People step on this cover, with up to 800 N, as they work round the base of a flight simulator indoors; three are needed a year. With the origin at the base's centre, x along the tie and y outward, it rests on level 40 mm slotted beams: the tie at y = 600, a bearer at y = 310 out to x = ±485, joists between them at x = ±465, and stubs at x = ±680 from y = 420 to 580; 23 mm washers sit on the tie at x = ±885, and a similar cover begins at the line y = −x tan 30°. It also lets through four M8 screws of a pole's foot at (400, 310), (430, 310), (465, 345) and (465, 375), and carries a box on two M4 screws at (−425, 500) and (−135, 500).

A flat walking surface with scattered holes suits one laser-cut sheet. I use 3 mm 5052-H32, with the edges broken on the router because hands and cables meet them. The sheet runs from y = 260 to 650, so it laps 30 mm past bearer and tie, and it ends at x = ±830, 43 mm short of the washers.

Both ends are slanted alike; the one beside the neighbour stays 6 to 10 mm in y from the dividing line, which leaves a gap of 10 to 17 mm if the neighbour does the same. Three 9 mm holes over the tie and three over the bearer hold it to their slots. The pole's holes are also 9 mm, so its screws clamp the sheet onto bearer and joist. The box gets two 4.5 mm holes. I estimate 115 MPa under a foot, still to be tested, against a yield of about 190.

The model, in FreeCAD:

```python
"""Right cover."""

import math
import FreeCAD as App
import Part
from FreeCAD import Vector

SIDES = (-1, 1)
CLEAR = {3: 3.4, 4: 4.5, 5: 5.5, 6: 6.6, 8: 9, 10: 11, 16: 17.5}
FLOOR_CIRCLE = 1200  # radius to each pair of floor joints
TIE_AT = FLOOR_CIRCLE / 2
COVER_THICK = 3
COVER_OUT = 650
COVER_IN = 260
COVER_LONG = 1660
BEARER_Y = 310  # under each cover's inner edge
JOIST_X = 465  # from each end of the bearer to the tie
TIE_COVER_SCREWS = [(x, TIE_AT) for x in (-700, 0, 700)]
BEARER_COVER_SCREWS = [(x, BEARER_Y) for x in (-300, 0, 300)]
POLE_SCREWS = (35, 65)  # from the pole, along the bearer and along the joist
BOX_AT = (-280, 500)
BOX_FEET = 290


def tan(a):
    return math.tan(math.radians(a))


POLE_ON_BEARER, POLE_ON_JOIST = [(-r, 0) for r in POLE_SCREWS], [(0, r) for r in POLE_SCREWS]
holes = [*[(JOIST_X + x, BEARER_Y + y, 8) for x, y in POLE_ON_BEARER + POLE_ON_JOIST], *[(BOX_AT[0] + s * BOX_FEET / 2, BOX_AT[1], 4) for s in SIDES]]

knee = COVER_LONG / 2 / tan(60) + 10
side = [(COVER_IN * tan(60) - 10, COVER_IN), (COVER_LONG / 2, knee), (COVER_LONG / 2, COVER_OUT)]
points = [Vector(x, y, 0) for x, y in [*side, *[(-x, y) for x, y in side[::-1]]]]
p = Part.Face(Part.makePolygon(points + points[:1])).extrude(Vector(0, 0, COVER_THICK))
corners = [e for e in p.Edges if abs(e.BoundBox.ZLength - COVER_THICK) < 0.01]
p = p.makeFillet(10, corners)

for x, y, d in [*[(x, y, 8) for x, y in TIE_COVER_SCREWS + BEARER_COVER_SCREWS], *holes]:
    p = p.cut(Part.makeCylinder(CLEAR[d] / 2, COVER_THICK + 2, Vector(x, y, -1)))

result = p
Part.show(result)
```
